From the middle outgoing terminal of a 250 A breaker, current has to reach a plug contact at the back of its drawer, through a current transformer. Measured from the terminal's M8 screw and the face of its pad, the contact lies 181 to the right, at the same height. Its two jaws clasp a 5 mm conductor and locate on 6 mm pegs 220 behind the pad; their stops touch it 30 further back. The plug's floor, 204 to 207 behind the pad, has an upright slot 5.4 x 26.6 mm for the conductor, and must hold it when the drawer is pulled out. The transformer has a window 11 x 31 mm and sits 162 behind the pad; it is slid on from the contact's end. The other phases pass 35 above and below. Each year takes 1,200 pieces.

Terminal and contact share one level, so a strip with a single bend is enough: out to the right, then straight back. At 20 x 5 mm, copper ETP carries 2.5 A/mm² and leaves 15 mm to the phases above and below, if they are as wide.

The transformer decides the rear end. The conductor needs shoulders wider than its tongue, to bear on the plug's floor as the drawer is drawn, yet they must pass the window. They are 30 mm wide for a window of 31; the tongue behind them is 26. It has a 6.4 mm hole for the jaws' pegs and runs 40 mm past it, under their stops.

A 9 mm hole fits the terminal screw. Laser cutting gives the shaped end and both holes in one setting, without a tool. After bending, the link is tinned. Epoxy covers it from the terminal's pad to the shoulders, since the phases lie close together. The tongue keeps only its tin: a coat of 0.25 mm a side would make it 5.5 mm thick, too much for the floor's slot of 5.4.

The part in OpenSCAD (millimetres):

```openscad
// Short load link L2. x runs to the right, y back and z up.
// The axis of the terminal's screw meets the face of its pad at [309, 191, 100].

$fn = 96;

W = 1000;
PLUG_Z = 100;
OUT_X = 490;
SHAFT_X = 237;
TRAY_BACK = 375;
LINK_T = 5;
LINK_BEND = 7.5;
LINK_SHOULDER = 30;
TONGUE = [26, 40];
JAW_Y = 411;
JAW_PEG = 6;
SHROUD_FLOOR = 20;

pitch = 200;
base_y = 215;
pad = 24;
stud_x = 72;
stud = 8;
link_w = 20;

eps = 0.01;

pad_y = base_y - pad - LINK_T / 2;
shoulder = TRAY_BACK + SHROUD_FLOOR - 0.2;
end = JAW_Y + TONGUE[1];
half = TONGUE[0] / 2;

function arc(c, r, from, to, n = 24) =
    [for (i = [0 : n]) let (a = from + (to - from) * i / n) c + r * [cos(a), sin(a)]];

// The bent strip, in (x, y).
module plan() {
    start = SHAFT_X + stud_x - link_w / 2;
    bend = LINK_BEND + LINK_T / 2;
    centre = [OUT_X - bend, pad_y + bend];
    polygon(concat(
        [[start, pad_y - LINK_T / 2]],
        arc(centre, LINK_BEND + LINK_T, -90, 0),
        [[OUT_X + LINK_T / 2, end + eps], [OUT_X - LINK_T / 2, end + eps]],
        arc(centre, LINK_BEND, 0, -90),
        [[start, pad_y + LINK_T / 2]]
    ));
}

// The link on edge, in (y, z), with its shoulders and tongue.
module level() {
    edge = [
        [0, link_w / 2],
        [TRAY_BACK, link_w / 2],
        [shoulder - 10, LINK_SHOULDER / 2],
        [shoulder, LINK_SHOULDER / 2],
        [shoulder, half],
        [end - 2, half],
        [end, half - 2]
    ];
    translate([0, PLUG_Z])
        polygon(concat(
            edge,
            [for (i = [len(edge) - 1 : -1 : 0]) [edge[i][0], -edge[i][1]]]
        ));
}

// A flat link from a pole of the breaker to a pair of jaws, bent to the plan.
// Its tongue passes the floor of the plug, on which its shoulders bear as the drawer is drawn.
module power_link() {
    difference() {
        intersection() {
            linear_extrude(pitch) plan();
            rotate([90, 0, 90]) linear_extrude(W) level();
        }
        translate([SHAFT_X + stud_x, pad_y, PLUG_Z])
            rotate([90, 0, 0])
                cylinder(d = stud + 1, h = 2 * LINK_T, center = true);
        translate([OUT_X, JAW_Y, PLUG_Z])
            rotate([0, 90, 0])
                cylinder(d = JAW_PEG + 0.4, h = 2 * LINK_T, center = true);
    }
}

power_link();
```
